Six panels close the sides of a drone's flat hub. They keep out grit and stop the two hub plates from sliding over each other.

- The plates' inner faces are 37 mm apart. One plate is 3 mm thick, the other 2 mm.
- Each plate has two slots per panel, 30.6 × 2.2 mm with full-round ends, centred 32 mm either side of the panel's middle.
- Hinge blocks limit the length to 130 mm.
- The panel must not stand proud of the plates' outer faces, and must let both plates seat fully.
- The second plate is laid on and screwed down after the panels are in place.
- 1,200 a year.

A flat 2 mm phenolic laminate panel drops into the 2.2 mm slots and needs no screws of its own. Routing gives the whole outline in one pass round the sheet.

The body is 126 × 36.8 mm, 2 mm short of the room at each end. Two tabs on each long edge are 28 mm wide, which fits the 28.4 mm of straight slot between the round ends. They are 2.8 mm long on one edge and 1.8 mm on the other, so they end 0.2 to 0.4 mm below the plates' outer faces.

The body has 0.2 mm of play between the plates, and each tab is 0.2 mm shorter than its plate is thick, which makes 41.4 mm over the tips. Without that play, a panel routed 0.1 mm too high in the body would hold a plate off by 0.1 mm, and a tab 0.1 mm too long would stand proud by as much. A panel that rests on the 3 mm plate still reaches 1.6 mm into the other.

A router cannot leave a sharp inside corner at a tab's root, and a radius there would hold the plate off. Round reliefs, 2.2 mm across, are cut into the shoulder beside each tab instead. The tabs' tips have 0.5 mm chamfers, which help when six panels must find their slots at once.

The panel alone does not keep out grit: the gaps at its ends are 2 mm wide, the play leaves a slit of up to 0.2 mm along the plates, the reliefs leave openings up to 1.3 mm high under them, and each slot runs 1.3 mm past its tab at both ends, where it opens into the reliefs. Once the hub is screwed together, each panel gets a strip of 38 mm wide adhesive tape over its outer face, 150 mm long, which laps about 10 mm onto the hinge block at each end. Each slot gets a strip of 12 mm wide tape over it, 40 mm long, on the plate's outer face. That makes five strips a panel, 6,000 a year.

The model, in FreeCAD:

```python
"""Side panel."""

import FreeCAD as App
import Part
from FreeCAD import Vector

LEAD_IN = 0.5  # chamfers on the tabs' tips
PLATE_T = 2
HUB_GAP = 37
LOWER_T = 3  # the thicker hub plate
PANEL_L = 126
TAB_AT = 32
TAB_L = 28
TAB_RELIEF = 2.2
PLAY = 0.2  # of the body between the plates, and of each tab in its plate's thickness
PANEL_H = HUB_GAP - PLAY
HALF_H = PANEL_H / 2


def panel_outline():
    edges = []

    def lines(*points):
        for p, q in zip(points, points[1:]):
            edges.append(Part.LineSegment(Vector(*p), Vector(*q)).toShape())

    # Reliefs at the tabs' roots let the plates seat; tape covers them in the finished hub
    def relief(x, y, d):
        r = TAB_RELIEF / 2
        edges.append(Part.Arc(Vector(x - d * r, y), Vector(x, y + d * r), Vector(x + d * r, y)).toShape())

    # Counterclockwise: the lower edge towards +x, then the upper edge towards -x
    for d, y, tip in ((1, -HALF_H, -HALF_H - PLATE_T + PLAY), (-1, HALF_H, HALF_H + LOWER_T - PLAY)):
        at = -d * PANEL_L / 2
        for x in (-d * TAB_AT, d * TAB_AT):
            a = x - d * TAB_L / 2
            b = x + d * TAB_L / 2
            lines((at, y), (a - d * TAB_RELIEF, y))
            relief(a - d * TAB_RELIEF / 2, y, d)
            lines(
                (a, y),
                (a, tip + d * LEAD_IN),
                (a + d * LEAD_IN, tip),
                (b - d * LEAD_IN, tip),
                (b, tip + d * LEAD_IN),
                (b, y),
            )
            relief(b + d * TAB_RELIEF / 2, y, d)
            at = b + d * TAB_RELIEF
        lines((at, y), (d * PANEL_L / 2, y), (d * PANEL_L / 2, -y))
    return Part.Face(Part.Wire(edges))


panel = panel_outline().extrude(Vector(0, 0, PLATE_T))

result = panel
Part.show(result)
```
